On a walking robot, a deck with a flower vase stands one step higher than the hood in front of it. This part joins the two and carries the deck's front edge.

From the robot's centre, x forward, z up:
- Hood roof: underside at z 55.78, rear edge at x 19, M3 clearance holes at (23.5, ±24.2).
- Deck: underside at z 73.98, front edge at x 13, M3 clearance holes at (7.5, ±24.2).
- Both are fastened from above, and a loose nut can't be reached once the deck is on.
- Load: an elbow pushes the vase sideways with 10 N, 196 mm above the deck. Take all of it on the two front screws.
- Indoors, in plain view. Yearly need: 12.

The step is 18.2 mm between undersides, and the two edges are 6 mm apart in x. A Z of bent sheet fits: one flange forward under the roof, one rearward under the deck, and a web that leans back with the edges.

The push gives 10 x 196 / 48.4 = 40 N, up on one screw and down on the other. A window 44 mm wide pierces the web and leaves 7 mm on each side. There the force acts up to 7.9 mm off, so about 320 N mm bend 1.52 mm sheet with some 120 MPa. Aluminium 5052-H32 yields at about 190.

Each flange has two clinch nuts pressed in from below, because the sheet holds only three turns of M3 and nobody can hold a nut there. The piece is laser-cut and takes two bends.

The window keeps 4.6 mm from the start of either bend. An upper edge 2.9 mm higher would leave only 1.7 mm: over 36 mm the press brake's die would have no web to bear on, and the edge would bulge in plain view.

An M3 clinch nut needs 4.8 mm from its middle to an edge. Flanges that end at x 28 and 3, on a piece 57.4 mm wide, would give it 4.5. So they end at x 28.3 and 2.7, and the piece is 58 mm wide. That takes it 0.5 mm past y ±28.5, where the roof's sides begin to bend down with an inside radius of 1.52 mm. Square edges would foul these bends by 0.07 mm, so the forward flange's upper side edges are filed to a bevel of 0.6 mm.

Behind the rear flange, two of the vase's screws pass through the deck at (-0.5, ±24). The sealing washers under it, 7 mm across and 0.5 mm thick, reach x 3. A square end at x 2.7 would overlap them by 0.3 mm, and the deck wouldn't lie flat. A shorter flange is no cure: clinch nut and washer need 4.8 + 3.5 = 8.3 mm, and their middles are 8 mm apart in x. So the flange's upper end edge is filed to a bevel of 1 mm. It clears the washers by 0.2 mm, and on the underside, where the nuts are pressed in, the 4.8 mm remain.

The lock nuts under these washers reach x 2.68 with a corner, but only 2.25 with a flat. The deck's designer is asked to have them tightened with a flat to the front, which leaves 0.45 mm to the flange.

CAD program (CadQuery, mm):

```python
"""Riser. The step from the hood up to the deck."""

import cadquery as cq

T = 1.52
CLINCH_SHANK = (4.2, 0.9)
FAR = 300  # a cut right through
ROOF_Z = 57.3
ROOF_REAR_SCREWS = [(23.5, 24.2), (23.5, -24.2)]
DECK_Z = 75.5
DECK_UNDER = DECK_Z - T
DECK_FRONT_SCREWS = [(7.5, 24.2), (7.5, -24.2)]
RISER_X, RISER_HALF, RISER_FLANGES = (16.9, 13.6), 29, (28.3, 2.7)  # the clinch nuts stand 4.8 from ends and sides
RISER_WINDOW = [(18, 61.5), (22, 63.2), (22, 65.3), (18, 67)]  # 4.6 from either bend, for the brake's die
ROOF_EDGE, ROOF_BEVEL = 19, 0.6  # from the roof's rear edge on, the flange clears the inside of the roof's side bends
DECK_BEVEL = 1  # on the rear flange's end, which clears the sealing washers under the deck


def about_y(half):
    return [*half, *[(-x, y) for x, y in reversed(half)]]


low, high = (RISER_X[0], ROOF_Z - 1.5 * T), (RISER_X[1], DECK_UNDER - T / 2)
lean = cq.Vector(high[0] - low[0], 0, high[1] - low[1])
face = cq.Plane(origin=(low[0], 0, low[1]), xDir=(0, 1, 0), normal=(lean.z, 0, -lean.x))

# the sheet's sharp corners stand off the middle line's by (miter, T / 2)
miter = T / 2 * (lean.Length + lean.x) / lean.z
low_outer, low_inner = (low[0] - miter, low[1] - T / 2), (low[0] + miter, low[1] + T / 2)
high_outer, high_inner = (high[0] + miter, high[1] + T / 2), (high[0] - miter, high[1] - T / 2)

riser = (
    cq.Workplane("XZ")
    .polyline([
        (RISER_FLANGES[0], low[1] - T / 2),
        low_outer,
        high_inner,
        (RISER_FLANGES[1], high[1] - T / 2),
        (RISER_FLANGES[1], high[1] + T / 2),
        high_outer,
        low_inner,
        (RISER_FLANGES[0], low[1] + T / 2),
    ])
    .close()
    .extrude(RISER_HALF, both=True)
)
for (x, z), radius in [(low_inner, T), (low_outer, 2 * T), (high_inner, T), (high_outer, 2 * T)]:
    riser = riser.edges(cq.selectors.NearestToPointSelector((x, 0, z))).fillet(radius)

roof_bevels = (
    cq.Workplane("YZ", origin=(ROOF_EDGE, 0, 0))
    .pushPoints([(y, low[1] + T / 2) for y in (-RISER_HALF, RISER_HALF)])
    .polygon(4, 2 * ROOF_BEVEL)
    .extrude(RISER_HALF)
)
deck_bevel = (
    cq.Workplane("XZ")
    .pushPoints([(RISER_FLANGES[1], DECK_UNDER)])
    .polygon(4, 2 * DECK_BEVEL)
    .extrude(FAR, both=True)
)

corners = about_y([(y, z - low[1]) for y, z in RISER_WINDOW])
window = (
    cq.Workplane(face)
    .placeSketch(cq.Sketch().polygon([*corners, corners[0]]).vertices().fillet(1.5))
    .extrude(T, both=True)
)
holes = (
    cq.Workplane("XY")
    .pushPoints(ROOF_REAR_SCREWS + DECK_FRONT_SCREWS)
    .circle(CLINCH_SHANK[0] / 2)
    .extrude(FAR)
)

result = riser.cut(roof_bevels).cut(deck_bevel).cut(window).cut(holes)
```
